Datum: the pivot axis, and the rail's inboard face.

- Carries the fixed pivot shaft of a crawler's drive module, between two cross members.
- Shaft: a 35 mm spigot, 10 mm long, and a 76 mm flange on the outboard face, 32 mm out. Six M8 × 25 screws pass its 8 mm flange on a 60 mm circle, at 27°, 81° and 135° either side of straight up.
- Cross members: 12 mm thick, inner faces 76 mm fore and aft of the axis, spanning 5 to 50 mm above it.
- At each end, M8 × 30 screws at (8 out, 41 up) and (24, 14), and 8 × 28 dowels at (8, 14) and (24, 41).
- Load: 630 N m bending the shaft up or down, shared by both ends.
- A moving hood rises level to 37 mm below the axis. It can tilt 2° there before it meets the drive module, which brings its edge up to 31 mm below the axis.
- Wet, salty; 120 a year.

The rail must take 630 N m from a bolted flange and hand it to two end joints. I mill it from 6061-T6 plate in two set-ups and anodise it.

The full 32 mm thickness gives the six flange screws 20 mm of thread, of which they use 17. The 35 mm bore runs through and only centres the shaft; screw clamping carries the moment.

Each end passes 315 N m. Its two dowels stand 31 mm apart on a diagonal, so each takes 10 kN. Over 16 mm of an 8 mm hole that is 78 MPa on the aluminium. The dowel holes are reamed together with the cross members, so all dowels share the load and the pivots stay in line.

The ends need only the cross members' height. The middle drops to 30 mm below the axis to back most of the flange, which leaves 7 mm over the level hood, but only 1 mm over its edge when it tilts 2° at the top. Sloping flanks with 20 mm radii join the two depths.

CAD program (OpenSCAD, mm):

```openscad
/*
Side rail.

Holds a pivot shaft between the cross members. Its origin is the pivot axis at the inboard face; y points up and z outboard.
The constants below give heights from the wall, and distances out from the crawler's centre line.
*/

$fn = 96;

THREAD = [8, 1.25];  // M8: diameter, pitch
LEAD_IN = 0.5;
SHEAR_PIN = [8, 28];  // dowels: diameter, length
PIVOT_Z = 131;
PIVOT_D = 35;
// none lies at the bottom, where the rail clears the hood
PIVOT_BOLT_R = 30;
PIVOT_BOLT_COUNT = 6;
PIVOT_BOLT_STEP = 54;
CARRIER_Z = 126;
CARRIER_T = 10;
DECK_Z = CARRIER_Z + CARRIER_T;
MEMBER_X = 76;
MEMBER_T = 12;
MEMBER_H = 45;
RAIL_OUT = 202;
RAIL_T = 32;
RAIL_LOW = 101;
RAIL_R = 20;  // lower corners
RAIL_HOLES = [[178, 194], [145, 172]];  // distances out, heights

RAIL_BOLTS = [for (k = [0, 1]) [RAIL_HOLES[0][k], RAIL_HOLES[1][1 - k]]];
RAIL_PINS = [for (k = [0, 1]) [RAIL_HOLES[0][k], RAIL_HOLES[1][k]]];

eps = 0.01;

// Holes go down from the origin, which lies on the face.
module drill(d, depth) {
    translate([0, 0, -depth]) cylinder(d = d, h = depth + eps);
}

// A blind thread, with its tapping drill three pitches deeper.
module tap(depth) {
    drill(THREAD[0], depth);
    drill(round((THREAD[0] - THREAD[1]) * 10) / 10, depth + 3 * THREAD[1]);
}

module lead_in(d, size = LEAD_IN) {
    translate([0, 0, -size])
        cylinder(r1 = d / 2, r2 = d / 2 + size + eps, h = size + eps);
}

module bore(d, depth) {
    drill(d, depth + eps);
    lead_in(d);
}

// Places children on both end faces, with z pointing out of the face.
module on_ends(places) {
    for (s = [-1, 1], p = places)
        translate([s * MEMBER_X, p[1] - PIVOT_Z, p[0] - RAIL_OUT + RAIL_T])
            rotate([0, s * 90, 0])
                children();
}

module rail_profile() {
    top = DECK_Z + MEMBER_H - PIVOT_Z;
    deck = DECK_Z - PIVOT_Z;
    low = RAIL_LOW - PIVOT_Z;
    slope = atan2(deck - low, MEMBER_X - PIVOT_BOLT_R);
    arc_x = PIVOT_BOLT_R - RAIL_R * tan(slope / 2);
    steps = 16;
    corner = [for (i = [0:steps])
        let (a = -90 + slope * i / steps)
        [arc_x + RAIL_R * cos(a), low + RAIL_R + RAIL_R * sin(a)]];

    polygon(concat(
        corner,
        [[MEMBER_X, deck], [MEMBER_X, top], [-MEMBER_X, top], [-MEMBER_X, deck]],
        [for (i = [steps:-1:0]) [-corner[i][0], corner[i][1]]]
    ));
}

module side_rail() {
    difference() {
        linear_extrude(RAIL_T) rail_profile();

        translate([0, 0, RAIL_T]) {
            bore(PIVOT_D, RAIL_T);
            for (k = [0:PIVOT_BOLT_COUNT - 1])
                rotate(90 + (k - (PIVOT_BOLT_COUNT - 1) / 2) * PIVOT_BOLT_STEP)
                    translate([PIVOT_BOLT_R, 0, 0])
                        tap(20);
        }

        on_ends(RAIL_PINS) drill(SHEAR_PIN[0], SHEAR_PIN[1] - MEMBER_T + 2);
        on_ends(RAIL_BOLTS) tap(20);
    }
}

side_rail();
```
